- Drives a survey vehicle of Ø205 hull at up to 5 knots (2.57 m/s), with about 34 N of thrust.
- Motor: 2,200 rpm, 1.5 N m rated, 3 N m peak, both ways.
- Datum: a plane 1.5 mm behind the tail's fixed end, which is Ø50 there; measured aft.
- On the shaft's line:
  - turning seal parts up to Ø24, to 10.5 mm, and a collar of Ø22 to 15.5 mm
  - sleeve Ø14 to 24 mm
  - shaft Ø10 to 42.5 mm
  - cross pin Ø4 x 24 mm at 19 mm
- An M6 screw with Ø12 washers clamps on the shaft's end.
- Stay inside the hull's diameter. Salt water.
- 20 needed each year.

At 2,200 rpm a pitch of 96 mm would advance 3.5 m/s without slip, which leaves 27% for slip at 5 knots. Three blades of 140 mm diameter stay well inside the 205 mm hull, so the propeller is shielded when the vehicle touches something.

Twisted blades at 20 a year suit nylon powder printing, in PA12 with paint. The blades are 6 to 7 mm thick near the hub and thin to about 2 mm at the tip. Each carries about 11 N of thrust.

The hub starts at 49 mm, close to the tail's end, and tapers to 17 mm. From the front it is hollowed for the seal's parts, and a slot 4.2 mm wide drops over the cross pin. The slot's sides take the torque and its floor the forward thrust. The washers bear on the steel shaft alone, so that the plastic can't creep and loosen the screw. They overlap the 10.2 mm bore and so also hold the propeller on when it pulls astern.

For this the hub has play under the washers: its seat lies at 42 mm, 0.5 mm ahead of the shaft's end, while the slot's floor rests on the pin. Powder printing holds only about 0.3 mm, and paint on the seat and the slot's floor adds about 0.1 mm, so with a seat level with the shaft's end a hub that comes out long would be clamped with the shaft. The 0.5 mm leaves 0.1 mm of play at worst.

The part in CadQuery (millimetres):

```python
"""Propeller."""

import math
import cadquery as cq

LENGTH = 2700
PROP_BEARING = (10, 26, 8)
FACE_ROOM_D = 26
FACE_L = 40
BACKING_T = 3
OIL_ROOM_AT = 2601
OIL_ROOM_L = 8
SLEEVE_D, SLEEVE_COLLAR, SLEEVE_END = 14, (22, 5), 2665.5  # a sleeve makes the seal's step, and its collar sets the working length
SHAFT_TO = 2684
DRIVE_PIN_AT, DRIVE_PIN_D, DRIVE_PIN_L, PROP_PLAY = 2660.5, 4, 24, 0.2  # a cross pin holds the sleeve, drives the propeller and takes its thrust
PROP_WASHER = (6.4, 12, 1.6)
PROP_END_PLAY = 0.5  # the hub's seat lies so far ahead of the shaft's end, so the washers clamp the shaft alone
PROP_FROM, PROP_AT, PROP_PITCH, BLADES = 2641.5, 2664, 96, 3
FACE_FLOOR = OIL_ROOM_AT + OIL_ROOM_L + BACKING_T
FACE_END = FACE_FLOOR + FACE_L
PROP_HUB = [(PROP_FROM, 49), (2664, 43), (2686, 31), (LENGTH, 17)]
BLADE_ROWS = [(14, 22, 7), (28, 30, 6), (42, 34, 4), (55, 31, 2.8), (65, 21, 2), (70, 9, 1.6)]  # radius, chord, thickness


def section(outside):
    """Half the section of a turned piece."""
    points = [(0, outside[0][0]), *[(d / 2, z) for z, d in outside], (0, outside[-1][0])]
    return cq.Workplane("XZ").polyline(points).close()


def moved(rows, by):
    return [(z + by, d) for z, d in rows]


SHAFT_D = PROP_BEARING[0]


def foil(plane, chord, thick):
    """A symmetric four-digit NACA section, centred on its chord, with a trailing edge of 1."""
    spots = [(1 - math.cos(k * math.pi / 10)) / 2 for k in range(11)]
    half = [5 * thick * (0.2969 * t ** 0.5 - 0.126 * t - 0.3516 * t ** 2 + 0.2843 * t ** 3 - 0.1036 * t ** 4) + 0.5 * t for t in spots]
    points = [(chord * (t - 0.5), y) for t, y in zip(spots, half)]
    return cq.Workplane(plane).spline([*points[:0:-1], *[(x, -y) for x, y in points]]).close().val()


hub = moved(PROP_HUB, -PROP_FROM)
blade = cq.Workplane(obj=cq.Solid.makeLoft([
    foil(cq.Plane(origin=(0, r, PROP_AT - PROP_FROM), xDir=(2 * math.pi * r, 0, PROP_PITCH), normal=(0, 1, 0)), chord, thick)
    for r, chord, thick in BLADE_ROWS
]))

piece = (
    cq.Workplane("XZ")
    .spline([(d / 2, z) for z, d in hub])
    .lineTo(0, hub[-1][0])
    .lineTo(0, 0)
    .close()
    .revolve(360, (0, 0), (0, 1))
)
for k in range(BLADES):
    piece = piece.union(blade.rotate((0, 0, 0), (0, 0, 1), k * 360 / BLADES))

recess, step, shaft_bore, screw_room = FACE_END + SLEEVE_COLLAR[1] + 0.5, SLEEVE_END + 0.5, SHAFT_D + PROP_PLAY, PROP_WASHER[1] + 1
seat = SHAFT_TO - PROP_END_PLAY
bore = section(moved([(PROP_FROM, FACE_ROOM_D + 1.2), (PROP_FROM + 0.6, FACE_ROOM_D), (recess, FACE_ROOM_D), (recess, SLEEVE_D + 2 * PROP_PLAY), (step, SLEEVE_D + 2 * PROP_PLAY),
                      (step, shaft_bore + 1.2), (step + 0.6, shaft_bore), (seat, shaft_bore), (seat, screw_room), (LENGTH, screw_room)], -PROP_FROM)).revolve(360, (0, 0), (0, 1))
pin_slot = cq.Workplane("XY").box(DRIVE_PIN_D + PROP_PLAY, DRIVE_PIN_L + 1, DRIVE_PIN_AT + DRIVE_PIN_D / 2 - PROP_FROM, centered=(True, True, False))

result = piece.cut(bore).cut(pin_slot)
```
